Two folding blades have to be joined to a drone's motor. The part between them bolts on the motor's bell and holds the pins on which the blades turn. 800 a year.

Datum: the rotor's axis and the bell's top face.
- Shaft head: 13.96 mm across, 2 mm high, in the middle of the bell. Centre on it.
- Bell threads: four M3 on a 31 mm circle, each 13° off one line through the axis. Cap-screw heads are 5.5 mm and need a key from above.
- Blade pins: at right angles to that line, 22 mm either side. Each is 8.03 mm across where it is pressed in. It enters from below and has a head 11 mm across and 1.5 mm high that must not touch the bell.
- Blade washers: 18 mm across, lying 13 mm up.

Each blade pulls outward with 1,730 N at top speed, and the pair lifts 80 N. A separate plate ties the pins' tops.

The pins' spacing and squareness decide how the blades track, so outline and reamed holes are milled in one set-up from 6061. The underside is then faced and sunk for the pins' heads.

The shape is a bar 18 mm wide and 13 mm high, with round ends centred on the pins. Its ends match the washers, and 5 mm of metal stands round each pin. A disc only 3 mm thick and 39 mm across spreads its foot on the bell. The four screws stand on that disc beside the bar, where a key can reach them.

Each pin hole is reamed 8 mm, so the pin is 0.03 mm tight. A sink 11.5 mm wide and 1.7 mm deep hides the head 0.2 mm clear of the bell. The bell then traps the pin, which can't drop out even if its fit loosens.

A 14 mm hole through the middle centres the hub on the shaft's head and lightens the bar.

The part in CadQuery (millimetres):

```python
"""Hub."""

import math
import cadquery as cq

M3_CLEAR = 3.4
LEAD_IN = 0.5
SHAFT_HEAD_D = 14
PIVOT_Y = 22
HUB_W = 18
HUB_H = 13
HUB_FOOT_D = 39
HUB_FOOT_T = 3
HUB_SCREW_CIRCLE = 31
HUB_SCREW_ANGLES = (13, 167, 193, 347)
BLADE_PIN_D = 8
HUB_SINK_D = 11.5
HUB_SINK = 1.7


def polar(radius, degrees):
    return radius * math.cos(math.radians(degrees)), radius * math.sin(math.radians(degrees))


def on_circle(edge, diameter):
    """Whether an upright edge stands where something meets that circle."""
    centre = edge.Center()
    return abs(math.hypot(centre.x, centre.y) - diameter / 2) < 1e-3


HUB_HOLES = [polar(HUB_SCREW_CIRCLE / 2, angle) for angle in HUB_SCREW_ANGLES]

foot = (
    cq.Workplane("XY")
    .slot2D(2 * PIVOT_Y + HUB_W, HUB_W, 90)
    .extrude(HUB_FOOT_T)
    .union(cq.Workplane("XY").circle(HUB_FOOT_D / 2).extrude(HUB_FOOT_T))
    .edges("|Z")
    .filter(lambda e: on_circle(e, HUB_FOOT_D) and abs(e.Center().y) > 1)
    .fillet(4.5)
)
bar = cq.Workplane("XY").slot2D(2 * PIVOT_Y + HUB_W, HUB_W, 90).extrude(HUB_H)

hub = (
    foot.union(bar)
    # centres on the shaft's head, and lightens the bar
    .cut(cq.Workplane("XY").circle(SHAFT_HEAD_D / 2).extrude(HUB_H))
    .cut(cq.Workplane("XY").pushPoints(HUB_HOLES).circle(M3_CLEAR / 2).extrude(HUB_H))
    .faces("<Z")
    .workplane(origin=(0, 0, 0))
    .pushPoints([(0, -PIVOT_Y), (0, PIVOT_Y)])
    .cboreHole(BLADE_PIN_D, HUB_SINK_D, HUB_SINK)
    .edges("%CIRCLE")
    .filter(lambda e: abs(e.Center().z - HUB_SINK) < 1e-3 and abs(e.radius() - BLADE_PIN_D / 2) < 1e-3)
    .chamfer(LEAD_IN)
)

result = hub
```
